- Function: holds an insulating block whose sprung shoe picks up current from a rail, under a rail cart.
- Datum: the underside of the cart's frame, and its outer edge. A side beam's flange covers 0 to 60 mm inboard and a sill covers 185 to 265 mm.
- The block is 50 x 50 mm, centred 125 mm inboard. Its top is 10 mm below the frame.
- Two M8 bolts pass through the block along the track, 30 and 60 mm below the frame, and end in this part.
- The shoe runs on the rail, 260 mm below the frame. An obstacle may push it along the track with 500 N.
- The block must come off with one spanner from the cart's middle.
- Quantity: 120 a year. Dust and brass wear particles are usual.

The block needs an upright face to bolt against and a bridge between beam and sill. One length of angle does both, so nothing has to be folded or welded together first.

The section is 80 x 80 x 8 in S235, sawn to 230 mm. It lies from 10 to 240 mm inboard and laps the flange by 50 mm and the sill by 55 mm. The level leg is welded up against both and leaves 2 mm above the block. The other leg hangs 80 mm down, past both bolts, and is tapped M8 through its 8 mm, so no nut has to be held.

A rolled angle of this size has a root radius of 10 mm. At the block's top edge, 2 mm under the level leg, it stands 10 - √(10² - 8²) = 4 mm out from the hanging leg, so the block, which is still drawn with a square edge, doesn't seat. The block's designer is asked for a 10 mm chamfer along the top edge on this side, and neither hanger nor block is made before the block's drawing has it. The chamfer ends 20 mm below the frame, 2 mm past the end of the radius and 10 mm above the upper bolt's axis.

A 500 N push at the rail bends the hanging leg where the root radius ends, 18 mm below the frame, with 500 x 242 = 121,000 Nmm. If only 100 mm of its length works, the modulus is 1,067 mm³ and the stress 113 MPa, just under half of the steel's yield.

The model, in build123d:

```python
"""Collector hanger.

X runs across the cart from the angle's middle, 125 mm inboard of the frame's outer edge. Y points down from
the frame's underside, and the block lies against the face at z = 8.
The sizes and their comments cover all sawn bars of the cart; this part is the entry "collector_hanger".
"""

import math
from collections import namedtuple
from build123d import *

BOTTOM = (Align.CENTER, Align.CENTER, Align.MIN)
SIDES = (-1, 1)  # near and far, or open end and post end
CORNERS = [(end, side) for end in SIDES for side in SIDES]
Drill = namedtuple("Drill", "at along d depth tapped reamed", defaults=(False, False))


def hollow(w, h, wall):
    return {"type": "box", "w": w, "h": h, "wall": wall, "r": 1.5 * wall}


def channel(w, h, wall):
    return {"type": "channel", "w": w, "h": h, "wall": wall}


def angle(w, h, wall):
    return {"type": "angle", "w": w, "h": h, "wall": wall}


def flat(w, h):
    return {"type": "rect", "w": w, "h": h}


def pipe(d, wall):
    return {"type": "tube", "d": d, "wall": wall}


def rod(d):
    return {"type": "round", "d": d}


RAIL_Z = 20
CART_W = 1500
END_X = 975  # backs of the end beams
DECK_Z = RAIL_Z + 400
BEAM = channel(140, 60, 10)
BEAM_Y = CART_W / 2 - BEAM["h"]
UNDER_Z = DECK_Z - BEAM["w"]
BEAM_Z = DECK_Z - BEAM["w"] / 2
SILL, SILL_Y = hollow(80, 80, 10), 525  # inner long beams under the tracks
BAY_W = 2 * SILL_Y - SILL["h"]
SILL_OUT, SILL_TOP = SILL_Y + SILL["h"] / 2, UNDER_Z + SILL["w"]
WIDE_MEMBER = hollow(40, 120, 6)
NARROW_MEMBER = hollow(80, 60, 6)
PIVOT_BEAM = hollow(80, 120, 10)
END_STRIP = flat(20, 10)
GROMMET_HOLE = 12
TRACK, BASE_RAIL = channel(100, 50, 10), angle(100, 50, 10)
TRACK_END, TRACK_MOUTH = END_X - END_STRIP["w"], -325  # the rollers drop in at the mouth
TRACK_MID, RAIL_MID = (TRACK_MOUTH - TRACK_END) / 2, (TRACK_MOUTH + TRACK_END) / 2
EYE_BLOCK = flat(40, 25)
EYE_BLOCK_L = 40
HOLDER_X = -325
HOLDER_Z = 330
HOLDER_W = 260
HOLDER_FOOT = 32
HOLDER_SCREW_X = HOLDER_W / 2 + HOLDER_FOOT - 9
STOP_X = 430
SOCKET_X = 335
STOP_Z = 335
PANEL_HOLE = 22.5  # IEC 60947-5-1 buttons and lamps, for panels of 1 to 6 mm
STOP_HOLE, LEGEND_SCREWS = 32, [(s * 21, s * 21) for s in SIDES]  # the stop button is held by its plate and passes the web with its nut
BEACON_X, BEACON_Y, STUD_D = 590, 720, 10
FENCE, STILE, FENCE_BAR = hollow(25, 25, 3), flat(25, 25), rod(18)
BARS, BAR_PITCH = 12, 154
FENCE_L, FENCE_H, FENCE_LOW = (BARS + 1) * BAR_PITCH, 835, DECK_Z + 20  # between the centres of the frame's tubes
FENCE_Z = FENCE_LOW + FENCE_H / 2
FENCE_BOLTS = (-360, 0, 360)
POST_OUT = CART_W / 2 - FENCE["h"]
POST, POST_H = hollow(50, 50, 8), 865
COLUMN, COLUMN_H, COLUMN_X = hollow(120, 60, 8), 1035, 995
COLUMN_Y = POST_OUT - COLUMN["w"] / 2
CROSS_RAIL = hollow(100, 50, 6)
WHEELBASE = 1550
GAUGE = 1200  # between the heads of 15 kg/m rails
WHEEL_W, WHEEL_FLANGE, FLANGE_PLAY = 90, 25, 5
WHEEL_Y = GAUGE / 2 - FLANGE_PLAY - WHEEL_FLANGE + WHEEL_W / 2
AXLE_X = WHEELBASE / 2
HOUSING_OFF = 85
FOOT_L = 270
FOOT_BOLT_X = 108
FOOT_HOLE = 22
PAD = flat(70, 20)
PAD_BOLT_Y, PAD_HOLE = 720, 13.5  # M12 bolts through the side beam's flange set the outer pads, which are then welded
PAD_BOLT_OFF = PAD_BOLT_Y - WHEEL_Y - HOUSING_OFF
INSULATOR, INSULATOR_L = flat(PAD["w"], 4), FOOT_L + 10  # it stands out all round the foot
DOWEL_D = 20
DOWEL_X = 60
DRIVE_PAD = (180, 240, 12)
DRIVE_BOLTS = (140, 190)
BRUSH_HANGER, BRUSH_HANGER_L = angle(80, 80, 8), 230
HANGER_ROOT = 10  # root radius of the rolled angle; a 10 mm chamfer on the block clears it
BRUSH_BOLTS = (220, 250)
SHOE, SHOE_L, SHOE_SCREW_X = flat(40, 16), 115, 41
SHOE_SCREWS, SHOE_TERMINAL = [(SHOE_SCREW_X, 0), (-22, 0)], (-SHOE_SCREW_X, 0)  # X points to the wheel; the pigtail's lug lies on the bare brass at the other end
SWEEPER, SWEEPER_Y, SWEEPER_LOW, SWEEPER_L = channel(60, 30, 5), 630, 75, 315
SWEEPER_BOLTS, BLADE_BOLT_Z = (310, 370), 142
BLADE, BLADE_LOW, BLADE_L, BLADE_BEVEL = flat(49.5, 20), RAIL_Z + 10, 140, 30
ARM = hollow(130, 60, 10)
PIN_U, PIN_V = 850, 35  # end pins, along and across the arm from its centre pin
ARM_SKEW = math.degrees(math.atan2(PIN_V, PIN_U))
ANGLE_LOW = 5
FINGER_GAP, ARM_GAP, CHEEK_T = 25, 30, 12
OUTER_Y = SILL_OUT - TRACK["h"] - FINGER_GAP - ARM["h"] / 2
INNER_Y = OUTER_Y - ARM["h"] - CHEEK_T - ARM_GAP
WELD_GAP = 0.2
THRUST_BEAM = hollow(100, 100, 12)
CROSS_TUBE = pipe(76.1, 8)
BASE_TUBE = pipe(114.3, 12)
REST_PAD, REST_PAD_H = flat(40, 40), 160  # the lowered outer arms lie on these with their upper ends
REST_TILT = math.radians(ANGLE_LOW - ARM_SKEW)
PROP_X = -925
PROP_Z = SILL_TOP - SILL["w"] / 2
PROP_GAP = 2
PROP_OUT = BAY_W / 2 - PROP_GAP
PROP_TUBE = pipe(33.7, 4)
PROP_PIN_D = 25
PROP_BRACKET, PROP_BRACKET_H = flat(40, 20), 50
LOCK_AT = (-80, -70)
RELEASE_Z = 335
RELEASE_HOLE = 12
PLATFORM_FROM, PLATFORM_TO, PLATFORM_W = -1020, 940, 1300  # it passes posts, columns and cross rail at 25 or more, as EN 1570-1 asks for fingers
EDGE = hollow(120, 60, 8)
JOIST = hollow(100, 60, 8)
HEAD_BEAM = hollow(100, 100, 10)
PLATFORM_L = PLATFORM_TO - PLATFORM_FROM
PLATFORM_IN = PLATFORM_W - 2 * EDGE["h"]
STAND_X, STAND_PITCH = -60, 740
STANDS = [STAND_X + k * STAND_PITCH for k in (-1, 0, 1)]
SHORT_STRINGER_L = STANDS[0] - JOIST["h"] / 2 - PLATFORM_FROM - EDGE["h"]
UPPER_TRACK = flat(130, 10)
UPPER_TRACK_L = 575
GUIDE, GUIDE_L, GUIDE_MITRE = flat(60, 6), 460, 25
GUIDE_CHANNEL, GUIDE_CHANNEL_L = channel(40, 20, 5), 540  # behind the guide plate; the tails stay in it at full height
CRADLE = pipe(76.1, 8)
CRADLE_STUD, CRADLE_STUDS, CRADLE_STUD_FIRST, CRADLE_STUD_PITCH = (10, 10, 16, 6.5), 15, -900, 112  # round heads along each tube, against sliding: shank, length, head, height
MAST_X = 830
MAST_W = 120
PLINTH, PLINTH_L = hollow(60, 160, 8), 1260
CRADLE_L = MAST_X - MAST_W / 2 - PLATFORM_FROM
FLAG, FLAG_L = flat(30, 20), 55
MAGNET_DOWN = 35
BOX_HANGER = flat(50, 10)
BOX_HANGER_L = 230
BOX_BOLT_Y, BOX_HANGER_OFF = 70, -10
SENSOR = (75, 40, 40)
SENSOR_PLUG = (15, 25)
SENSOR_PITCH = 50
SENSOR_PLATE, SENSOR_PLATE_L, SENSOR_PLATE_UP = flat(40, 12), 150, 55  # welded to the column; its middle lies this far over the sensor's
SLIDE_BOLTS = (80, 110)
LIMIT_WAY_Z = 400
LOW_LIMIT = (-130, 435)  # sees the outer arm's side at 25, of 40 that are assured, in about the platform's last 90 mm down, and frees the travel
LIMIT_WAY_X = LOW_LIMIT[0] + SENSOR[0] / 2 + SENSOR_PLUG[1] + 22
HIGH_LIMIT = (-366, 394)  # flush with the inside of the near track's web; sees the roller axle's end at 3.5 mm and stops the pump 8 mm early
TOP_SENSOR = (18, 45, 24, 4)  # thread, length, and flats and height of its collar
CONDUIT = pipe(32, 2)
CONDUIT_L = 640
CLEAR = {5: 5.5, 6: 6.6, 8: 9, 10: 11}


def profile(section):
    """A stock section, about the X axis: w along Y, h along Z."""
    kind, wall = section["type"], section.get("wall")
    with BuildSketch(Plane.YZ) as sketch:
        if kind in ("round", "tube"):
            Circle(section["d"] / 2)
            if wall:
                Circle(section["d"] / 2 - wall, mode=Mode.SUBTRACT)
        elif kind == "rect":
            Rectangle(section["w"], section["h"])
        elif kind == "box":
            RectangleRounded(section["w"], section["h"], section["r"])
            RectangleRounded(section["w"] - 2 * wall, section["h"] - 2 * wall, section["r"] - wall, mode=Mode.SUBTRACT)
        else:
            back = (Align.CENTER, Align.MIN) if kind == "channel" else (Align.MIN, Align.MIN)
            Rectangle(section["w"], section["h"], align=back)
            with Locations((0 if kind == "channel" else wall, wall)):
                Rectangle(section["w"] - 2 * wall * (kind == "channel"), section["h"], align=back, mode=Mode.SUBTRACT)
    return sketch.sketch


def drill(holes):
    """Drills the part in hand."""
    for hole in holes:
        with Locations(Plane(hole.at, z_dir=hole.along)):
            Cylinder(hole.d / 2, hole.depth, align=BOTTOM, mode=Mode.SUBTRACT)


def through(points, d, t, tapped=False):
    """Holes through a plate that lies on z = 0."""
    return [Drill((x, y, t), (0, 0, -1), d, t, tapped) for x, y in points]


def grid(dx, dy, x=0, y=0):
    return [(x + i * dx / 2, y + j * dy / 2) for i, j in CORNERS]


Bar = namedtuple("Bar", "section length holes mitres bevels", defaults=((), (0, 0), (0, 0)))
FLANGE_HOLES = [Drill((x, -BEAM["w"] / 2, y - BEAM_Y), (0, 1, 0), d, BEAM["wall"], tapped) for x, y, d, tapped in
                [(BEACON_X, BEACON_Y, STUD_D, True)] + [(e * AXLE_X + s * FOOT_BOLT_X, PAD_BOLT_Y, PAD_HOLE, False) for e, s in CORNERS]]
FAR_BEAM = Bar(BEAM, 2 * END_X, FLANGE_HOLES)
NEAR_BEAM = Bar(BEAM, 2 * END_X, FLANGE_HOLES + through([(SOCKET_X, STOP_Z - BEAM_Z)], PANEL_HOLE, BEAM["wall"]) + through([(STOP_X, STOP_Z - BEAM_Z)], STOP_HOLE, BEAM["wall"])
                + through([(HOLDER_X + s * HOLDER_SCREW_X, HOLDER_Z - BEAM_Z) for s in SIDES] + [(STOP_X + x, STOP_Z - BEAM_Z + y) for x, y in LEGEND_SCREWS], 6, BEAM["wall"], True))
LIMIT_HOLES = (through([(RAIL_MID - LOW_LIMIT[0] + s * SENSOR_PITCH / 2, LOW_LIMIT[1] - SILL_TOP) for s in SIDES], 5, BASE_RAIL["wall"], True)
               + through([(RAIL_MID - LIMIT_WAY_X, LIMIT_WAY_Z - SILL_TOP)], GROMMET_HOLE, BASE_RAIL["wall"]))
TRACK_HOLES = through([(TRACK_MID - HIGH_LIMIT[0], HIGH_LIMIT[1] - SILL_TOP - TRACK["w"] / 2)], TOP_SENSOR[0], TRACK["wall"], True)  # both tracks are drilled alike
STUD_XS = [CRADLE_STUD_FIRST + k * CRADLE_STUD_PITCH for k in range(CRADLE_STUDS)]
STUD_HOLES = [Drill((x - PLATFORM_FROM - CRADLE_L / 2, 0, CRADLE["d"] / 2), (0, 0, -1), CRADLE_STUD[0] + WELD_GAP, CRADLE_STUD[1]) for x in STUD_XS]
DOWELS = [(s * DOWEL_X, 0) for s in SIDES]
FOOT_HOLES = [(s * FOOT_BOLT_X, 0) for s in SIDES]
END_BEAM = Bar(BEAM, CART_W, through([(s * SWEEPER_Y, z - BEAM_Z) for s in SIDES for z in SWEEPER_BOLTS], 10, BEAM["wall"], True)
               + through([(0, RELEASE_Z - BEAM_Z)], RELEASE_HOLE, BEAM["wall"]))  # both are drilled alike


def bar_holes(section, points, d, tapped=False, reamed=False):
    """Holes through the thickness of a flat bar."""
    return [Drill((x, y, section["h"] / 2), (0, 0, -1), d, section["h"], tapped, reamed) for x, y in points]


def tapped_bar(section, length, points, d):
    return Bar(section, length, bar_holes(section, points, d, tapped=True))


def fence_post(section, height, off):
    """An upright with tapped holes for a fence in its -Y wall."""
    return Bar(section, height, [Drill((FENCE_Z + z - DECK_Z - height / 2, -section["w"] / 2, off), (0, 1, 0), 8, section["wall"], True) for z in FENCE_BOLTS])


PAD_BOLT_HOLES = bar_holes(PAD, [(s * FOOT_BOLT_X, PAD_BOLT_OFF) for s in SIDES], 12, tapped=True)  # the inner pads are drilled alike
PAD_SEAT_HOLES = bar_holes(PAD, FOOT_HOLES, 16, tapped=True) + bar_holes(PAD, DOWELS, DOWEL_D, reamed=True)
BARS_CUT = {  # every piece that is a sawn length of stock
    "near_beam": NEAR_BEAM, "far_beam": FAR_BEAM, "end_beam": END_BEAM,
    "sill": Bar(SILL, 2 * END_X, [Drill((PROP_X, 0, SILL["h"] / 2), (0, 0, -1), PROP_PIN_D, SILL["h"])]),
    "wide_member": Bar(WIDE_MEMBER, BAY_W),
    "narrow_member": Bar(NARROW_MEMBER, BAY_W),
    "pivot_beam": Bar(PIVOT_BEAM, BAY_W, bar_holes(PIVOT_BEAM, [(0, RELEASE_Z - UNDER_Z - PIVOT_BEAM["w"] / 2)], RELEASE_HOLE)),
    "end_strip": Bar(END_STRIP, 2 * SILL_OUT),
    "lower_track": Bar(TRACK, TRACK_MOUTH + TRACK_END, TRACK_HOLES),
    "near_base_rail": Bar(BASE_RAIL, TRACK_END - TRACK_MOUTH, LIMIT_HOLES),
    "far_base_rail": Bar(BASE_RAIL, TRACK_END - TRACK_MOUTH),
    "housing_pad": Bar(PAD, FOOT_L, PAD_BOLT_HOLES + PAD_SEAT_HOLES),
    "drive_pad": tapped_bar(flat(DRIVE_PAD[0], DRIVE_PAD[2]), DRIVE_PAD[1], grid(*reversed(DRIVE_BOLTS)), 10),
    "insulating_plate": Bar(INSULATOR, INSULATOR_L, bar_holes(INSULATOR, FOOT_HOLES, FOOT_HOLE) + bar_holes(INSULATOR, DOWELS, DOWEL_D + 0.5)),
    "box_hanger": tapped_bar(BOX_HANGER, BOX_HANGER_L, [(s * BOX_BOLT_Y - BOX_HANGER_OFF, 0) for s in SIDES], 8),
    "eye_block": tapped_bar(EYE_BLOCK, EYE_BLOCK_L, [(0, 0)], 12),
    "sensor_plate": tapped_bar(SENSOR_PLATE, SENSOR_PLATE_L, [(x - SENSOR_PLATE_UP, 0) for x in SLIDE_BOLTS], 8),
    "conduit": Bar(CONDUIT, CONDUIT_L),
    "rest_pad": Bar(REST_PAD, REST_PAD_H, bevels=(0, math.degrees(REST_TILT))),
    "prop_tube": Bar(PROP_TUBE, 2 * PROP_OUT),
    "prop_bracket": tapped_bar(PROP_BRACKET, PROP_BRACKET_H, [(PROP_Z + LOCK_AT[1] - UNDER_Z + PROP_BRACKET_H / 2, 0)], 16),
    "corner_post": fence_post(POST, POST_H, 0),
    "near_column": fence_post(COLUMN, COLUMN_H, COLUMN_X - FENCE_L / 2),
    "far_column": fence_post(COLUMN, COLUMN_H, FENCE_L / 2 - COLUMN_X),
    "cross_rail": Bar(CROSS_RAIL, 2 * COLUMN_Y - COLUMN["w"]),
    "fence_rail": Bar(FENCE, FENCE_L, mitres=(-45, 45)),
    "fence_stile": Bar(STILE, FENCE_H, [Drill((z, 0, FENCE["h"] / 2), (0, 0, -1), CLEAR[8], FENCE["h"]) for z in FENCE_BOLTS], (-45, 45)),
    "fence_bar": Bar(FENCE_BAR, FENCE_H - FENCE["w"]),
    "collector_hanger": Bar(BRUSH_HANGER, BRUSH_HANGER_L, through([(0, UNDER_Z - z) for z in BRUSH_BOLTS], 8, BRUSH_HANGER["wall"], True)),
    "collector_shoe": Bar(SHOE, SHOE_L, bar_holes(SHOE, SHOE_SCREWS, 6, tapped=True) + bar_holes(SHOE, [SHOE_TERMINAL], 8, tapped=True)),
    "sweeper_arm": Bar(SWEEPER, SWEEPER_L, [Drill((z - SWEEPER_LOW - SWEEPER_L / 2, 0, SWEEPER["wall"]), (0, 0, -1), CLEAR[10], SWEEPER["wall"]) for z in SWEEPER_BOLTS]
                       + [Drill((BLADE_BOLT_Z - SWEEPER_LOW - SWEEPER_L / 2, SWEEPER["w"] / 2, SWEEPER["h"] / 2), (0, -1, 0), CLEAR[8], SWEEPER["w"])]),
    "sweeper_blade": Bar(BLADE, BLADE_L, [Drill((BLADE_BOLT_Z - BLADE_LOW - BLADE_L / 2, BLADE["w"] / 2, 0), (0, -1, 0), 8.2, BLADE["w"])], bevels=(BLADE_BEVEL, 0)),
    "thrust_beam": Bar(THRUST_BEAM, 2 * INNER_Y - ARM["h"]),
    "cross_tube": Bar(CROSS_TUBE, 2 * INNER_Y - ARM["h"]),
    "base_tube": Bar(BASE_TUBE, 2 * OUTER_Y - ARM["h"] - 2 * CHEEK_T),
    "side_edge": Bar(EDGE, PLATFORM_L - EDGE["h"], bevels=(-45, 45)),
    "end_edge": Bar(EDGE, PLATFORM_W - EDGE["h"], bevels=(-45, 45)),
    "head_beam": Bar(HEAD_BEAM, PLATFORM_IN),
    "joist": Bar(JOIST, PLATFORM_IN),
    "stringer": Bar(JOIST, STAND_PITCH - JOIST["h"]),
    "short_stringer": Bar(JOIST, SHORT_STRINGER_L),

    "upper_track": Bar(UPPER_TRACK, UPPER_TRACK_L),
    "guide_plate": Bar(GUIDE, GUIDE_L, mitres=(0, GUIDE_MITRE)),
    "guide_channel": Bar(GUIDE_CHANNEL, GUIDE_CHANNEL_L),
    "cradle_tube": Bar(CRADLE, CRADLE_L, STUD_HOLES),
    "plinth": Bar(PLINTH, PLINTH_L),
    "sensor_flag": tapped_bar(FLAG, FLAG_L, [(FLAG_L / 2 - MAGNET_DOWN, 0)], 5),
}
bar = BARS_CUT["collector_hanger"]

with BuildPart() as part:
    extrude(profile(bar.section), bar.length / 2 + 100, both=True)
    for end, mitre, bevel in zip(SIDES, bar.mitres, bar.bevels):
        slope = Vector(1, -math.tan(math.radians(mitre)), -math.tan(math.radians(bevel)))
        split(bisect_by=Plane((end * bar.length / 2, 0, 0), z_dir=slope * -end))
    wall = bar.section["wall"]
    fillet(part.edges().filter_by(Axis.X).sort_by_distance((0, wall, wall))[0], HANGER_ROOT)
    drill(bar.holes)

result = part.part
```
